The hood of a tracked work machine stands on four corner posts. This is the front right one, and it stands on the deck, welded to it. Measure from its outer front corner at deck level.

- A 6 mm cap plate is welded on top, with its underside 793 mm above the deck.
- The side panel lies against the outer face. It takes one M6 screw, 22 mm behind the corner and 95 mm up.
- An oil cooler of about 6 kg, shared with the left post, lies against the front face. It takes two M6 screws, 20 mm inboard, at 572 and 742 mm up.
- Panel and cooler are fitted from outside, with no access for a nut behind.
- Someone leaning on the roof's edge pushes with 1 kN, shared by the four posts.
- Outdoor use, with vibration. 20 a year.

The post needs two flat faces at right angles, one for the panel and one for the cooler, so a length of rolled angle does the job with one saw cut at each end. I take 40 × 40 × 6 mm in S235, 793 mm long.

The 6 mm leg is there for the threads. Three M6 holes are tapped straight through it, with a full diameter of engagement, so no nuts are needed behind. At 20 and 22 mm from the corner the holes sit near the middle of their legs, clear of the inside corner.

A quarter of the 1 kN push, 250 N at 793 mm, gives 198 N m. On a section modulus of about 2,300 mm³ about a leg's axis that would be 86 MPa, but an angle that is free at the top bends askew. That brings the modulus down to about 1,760 mm³ and the stress at the leg's toe up to about 112 MPa, still under half of the 235 MPa at which S235 yields. The roof's tie at the top is not counted. The piece is painted after welding.

CAD program (CadQuery, mm):

```python
"""Front post right."""

import cadquery as cq

DECK_TOP = 605
HOOD_HALF = 186
PANEL_T = 2
SHEET_T = 3
HOOD_TOP = 1407
HOOD_IN, ROOF = HOOD_HALF - PANEL_T, HOOD_TOP - SHEET_T
POST_LEG = 40
POST_T = 6
POST_CAP_T = 6
POST_SCREW = 22
PANEL_SCREW_HEIGHTS = (700, 950, 1200)
COOLER_HEIGHT, COOLER_SCREWS = 1262, [(x, y) for x in (-164, 164) for y in (-85, 85)]

POST_TOP_AT = ROOF - POST_CAP_T
POST_HOLES = [(POST_SCREW, z - DECK_TOP) for z in PANEL_SCREW_HEIGHTS[:1]]
COOLER_HOLES = [(HOOD_IN - abs(y), COOLER_HEIGHT + z - DECK_TOP) for y, z in COOLER_SCREWS[:2]]

# An angle with its corner on z, the legs along +x and +y
angle = (
    cq.Workplane("XY")
    .polyline([(0, 0), (POST_LEG, 0), (POST_LEG, POST_T), (POST_T, POST_T), (POST_T, POST_LEG), (0, POST_LEG)])
    .close()
    .extrude(POST_TOP_AT - DECK_TOP)
)

panel_holes = cq.Workplane("YZ").pushPoints(POST_HOLES).circle(6 / 2).extrude(POST_T)
cooler_holes = cq.Workplane("XZ").pushPoints(COOLER_HOLES).circle(6 / 2).extrude(-POST_T)

result = angle.cut(panel_holes).cut(cooler_holes)
```
